A disposable syringe tip slides sideways into the foot of a hand-held dispenser. A spring above its flange must keep it on its seat. Heights are from the foot's underside; lengths are from the tip's axis, positive to the back.

- Flange: 24 mm across, top at 7.2 mm. It enters from the front and can rise 0.4 mm.
- Force on the flange: about 10 N seated, at most 15 N raised.
- Groove above it: roof at 10 mm, 24.4 mm wide, open at −8.6 mm. Its back is a half circle about the tip's axis. A pocket 3.9 mm wide runs back to +12.8 mm.
- Shelves at 8.85 mm: one in the pocket, one on each side from −8.6 to −5.5 mm.
- Side windows: −5.5 to +1.8 mm, up to 9.5 mm high.
- Pads to clear: +1.8 to +6.3 mm, from 10.9 mm either side of centre.
- A 6.5 mm piston enters with the tip.
- Wiped with 70% ethanol.
- 20,000 needed yearly.

Only 2.8 mm lies between flange and roof, so the spring is a shallow bow of 0.25 mm stainless strip. Its ends bear on the roof 20.5 mm apart and its knee presses the flange. The sloping front leg leads the flange in.

From above it is a horseshoe, open 15.2 mm to the front for the piston. The legs pass the pads with 0.2 mm to spare. An ear on each wing catches behind a side window's front edge. The bow lengthens as it flattens, so 0.2 mm is left behind its tongue.

It is drawn seated, with legs at 14.4°. The die bends them to 21°, which gives about 1.15 mm of preload. The rate is 48 × 190,000 × (6.2 × 0.25³/12)/20.5³ = 8.5 N/mm, so about 10 N.

Raised, at an estimated 14 N, the legs' narrowest width gives at most 14 × 20.5/4/(6.2 × 0.25²/6) = 1,110 MPa. That needs spring-hard 301. A progressive die makes the single bend across the grain, at 1.2 mm inside radius.

The part in CadQuery (millimetres):

```python
"""Flange spring, as it sits on the flange. Z is 0 at the groove's roof, 10 mm above the foot's underside; X runs to the back from the tip's axis."""

from math import cos, radians, sqrt, tan
import cadquery as cq

FLANGE_D = 24
FOOT_R = 14.6
FOOT_H = 12.5
SEAT_R = FLANGE_D / 2 + 0.2
MOUTH_R = 10.9
SEAT_BACK = 12.8
WINDOW_X = -5.5
LEAF_T, LEAF_R, LEAF_IN_R, LEAF_BEND = 0.25, SEAT_R - 0.2, 7.6, 1.2
LEAF_END, LEAF_SLOPE, LEAF_SLIDE, LEAF_TONGUE, LEAF_EAR = -7.9, 14.4, 0.2, 3.6, 0.7  # it grows LEAF_SLIDE longer as the flange lifts
LEAF_BACK = SEAT_BACK - LEAF_SLIDE
LEAF_LOW = (LEAF_END + LEAF_BACK) / 2
LEAF_DEPTH = LEAF_T / 2 + (LEAF_BACK - LEAF_LOW) * tan(radians(LEAF_SLOPE))


def leaf_outline():
    """The flange spring from above: a horseshoe whose tongue and two wings lie on the body's shelves. An ear on each wing snaps into a side window."""
    side = MOUTH_R - 0.2

    def rim(y):
        return sqrt(LEAF_R**2 - y**2) - LEAF_SLIDE, y

    plane = cq.Workplane("XY", origin=(0, 0, -FOOT_H))
    slot = (
        plane.center(LEAF_END - LEAF_SLIDE, 0)
        .slot2D(2 * LEAF_IN_R - 2 * LEAF_END, 2 * LEAF_IN_R)
        .extrude(2 * FOOT_H)
    )
    return (
        plane.moveTo(LEAF_END, 0)
        .lineTo(LEAF_END, LEAF_R)
        .lineTo(WINDOW_X + 0.05, LEAF_R)
        .lineTo(WINDOW_X + 0.05, LEAF_R + LEAF_EAR)
        .lineTo(WINDOW_X + 0.5, LEAF_R + LEAF_EAR)
        .lineTo(WINDOW_X + 2, LEAF_R)
        .lineTo(WINDOW_X + 2.4, side)
        .lineTo(*rim(side))
        .threePointArc(rim(side / 2), rim(LEAF_TONGUE / 2))
        .lineTo(LEAF_BACK, LEAF_TONGUE / 2)
        .lineTo(LEAF_BACK, 0)
        .close()
        .extrude(2 * FOOT_H)
        .mirror("XZ", union=True)
        .cut(slot)
        .edges("|Z")
        .filter(lambda e: abs(e.Center().x) > LEAF_IN_R)
        .fillet(0.25)
    )


def leaf_strip():
    """The bent strip, drawn on past its ends: a bow that bears on the groove's roof at both."""
    half = LEAF_T / 2 / cos(radians(LEAF_SLOPE))
    top, bottom = -LEAF_DEPTH + half, -LEAF_DEPTH - half
    rise = LEAF_R * tan(radians(LEAF_SLOPE))
    return (
        cq.Workplane("XZ", origin=(0, FOOT_R, 0))
        .polyline([
            (LEAF_LOW - LEAF_R, top + rise),
            (LEAF_LOW, top),
            (LEAF_LOW + LEAF_R, top + rise),
            (LEAF_LOW + LEAF_R, bottom + rise),
            (LEAF_LOW, bottom),
            (LEAF_LOW - LEAF_R, bottom + rise),
        ])
        .close()
        .extrude(2 * FOOT_R)
        .edges(cq.selectors.NearestToPointSelector((LEAF_LOW, 0, top)))
        .fillet(LEAF_BEND)
        .edges(cq.selectors.NearestToPointSelector((LEAF_LOW, 0, bottom)))
        .fillet(LEAF_BEND + LEAF_T)
    )


result = leaf_strip().intersect(leaf_outline())
```
